A toy robot has three gears on its chest to show children how gears work. This one must turn twice for each turn of the large gear that drives it.

Take this gear's own axis as datum. The large gear's axis is 16.2 mm away. It has 12 teeth, 25 mm across the tips and 17.8 mm across the roots, and its tips are rounded to 1.15 mm radius. A third gear, 17.8 mm across, has its axis 17.3 mm from the datum and must not touch ours.

Our gear turns on a fixed wooden peg, 3 x 3 mm in section, with 3.6 mm of length between the chest and the peg's 7.3 mm wide head. A finger turns the gears, slowly and in either direction. They are waxed, live indoors and have no motor behind them. 10,000 a year.

Two turns for one against 12 teeth means six teeth. With so few, and only finger loads, I use round tips joined by round gaps instead of an involute form. The tips take the mate's 1.15 mm radius.

The gear is 13.8 mm across its tips, so the teeth overlap by 12.5 + 6.9 - 16.2 = 3.2 mm and stay engaged despite loose pegs. The 7 mm root circle leaves a nominal 0.2 mm under the large gear's tips. The third gear clears by 1.5 mm.

The square peg measures 4.24 mm over its corners, so a 4.5 mm bore runs freely. It leaves 1.25 mm of wood at the roots, the thinnest place. Laser-cut 3 mm birch plywood suits this outline and leaves 0.6 mm of end play under the peg's head.

The model, in build123d:

```python
"""Small gear."""

from math import atan2, cos, degrees, radians, sin
from build123d import *

T = 3  # birch plywood, sanded to within 0.05; each batch is gauged and T set to it, so that slots and stacks follow the sheet
SMALL_GEAR = (6, 13.8, 7)
TOOTH_R, GEAR_BORE = 1.15, 4.5
HUB_D, RIM_D, SPOKE_W, SPOKE_ANGLE = 9.4, 14.4, 2, 12


def polar(radius, angle, centre=(0, 0)):
    return (centre[0] + radius * cos(radians(angle)), centre[1] + radius * sin(radians(angle)))


def gear(teeth, tip_d, root_d, spokes=0):
    """Round tips, joined by the round gaps that touch them."""
    half, reach, root = 180 / teeth, tip_d / 2 - TOOTH_R, root_d / 2
    along = reach * cos(radians(half))
    gap_r = (reach**2 + root**2 - 2 * root * along - TOOTH_R**2) / (2 * (TOOTH_R - root + along))
    gap_x, gap_y = polar(root + gap_r, half)
    flank = degrees(atan2(gap_y, gap_x - reach))
    with BuildPart() as wheel:
        with BuildSketch():
            with BuildLine():
                for at in range(0, 360, 360 // teeth):
                    tip, next_tip = polar(reach, at), polar(reach, at + 2 * half)
                    ThreePointArc(*[polar(TOOTH_R, at + turn, tip) for turn in (-flank, 0, flank)])
                    ThreePointArc(polar(TOOTH_R, at + flank, tip), polar(root, at + half), polar(TOOTH_R, at + 2 * half - flank, next_tip))
            make_face()
            if spokes:
                with BuildSketch(mode=Mode.SUBTRACT):
                    Circle(RIM_D / 2)
                    Circle(HUB_D / 2, mode=Mode.SUBTRACT)
                    with PolarLocations(RIM_D / 2, spokes, start_angle=SPOKE_ANGLE):
                        Rectangle(RIM_D, SPOKE_W, mode=Mode.SUBTRACT)
            Circle(GEAR_BORE / 2, mode=Mode.SUBTRACT)
        extrude(amount=T / 2, both=True)
    return wheel.part


result = gear(*SMALL_GEAR)
```
